The radiator and charge-air cooler of a rental generator set hang between two upright steel channels, and this part joins the channels' feet and carries the whole pack, about 140 kg, on the skid. Measured from the pack's middle, the channels are 130 mm deep front to back and stand from 445 to 485 mm out on each side, with their webs innermost; the skid offers two pads 110 mm square, each with an M16 thread, 330 mm out; and a flat bulkhead lies against the channels' rear faces and runs down to 16 mm below the pads' tops. Allow 2 g when the set is dropped on its skid, outdoors and in damp air; 400 are needed a year.

The channels stand outside the pads, so this part is a short cantilever at each end. A flat plate does that: 8 mm S235, cut by laser, welded to the channels and painted with them.

At 2 g each channel brings 140 x 9.81 x 2 / 2 = 1.37 kN. Its web stands 63 mm beyond the pad's edge, which gives 87 N m. Across the bolt's hole, on (130 - 17.5) x 8² / 6 = 1,200 mm³, that is 72 MPa, against 235.

The plate is 986 mm long, which leaves 8 mm beyond each channel for a weld. It is exactly as deep as the channels, 130 mm, because the bulkhead passes behind it: a deeper plate would hold the bulkhead off the channels. Two 17.5 mm holes, 330 mm from the middle, take the M16 bolts.

CAD program (FreeCAD, mm):

```python
"""Cooler sole."""

import FreeCAD as App
import Part
from FreeCAD import Vector

CLEAR = {4: 4.5, 5: 5.5, 6: 6.6, 8: 9, 10: 11, 12: 13.5, 16: 17.5}
BOTH = (1, -1)
MOUNT_X = 330
COOLER_HALF = 445
COOLER_DEEP = 130
COOLER_FLANGE = 40


def make_cooler_sole():
    length = 2 * (COOLER_HALF + COOLER_FLANGE + 8)
    sole = Part.makeBox(length, COOLER_DEEP, 8, Vector(-length / 2, -COOLER_DEEP / 2, 0))
    holes = [Part.makeCylinder(CLEAR[16] / 2, 10, Vector(s * MOUNT_X, 0, -1)) for s in BOTH]
    return sole.cut(holes)


result = make_cooler_sole()
Part.show(result)
```
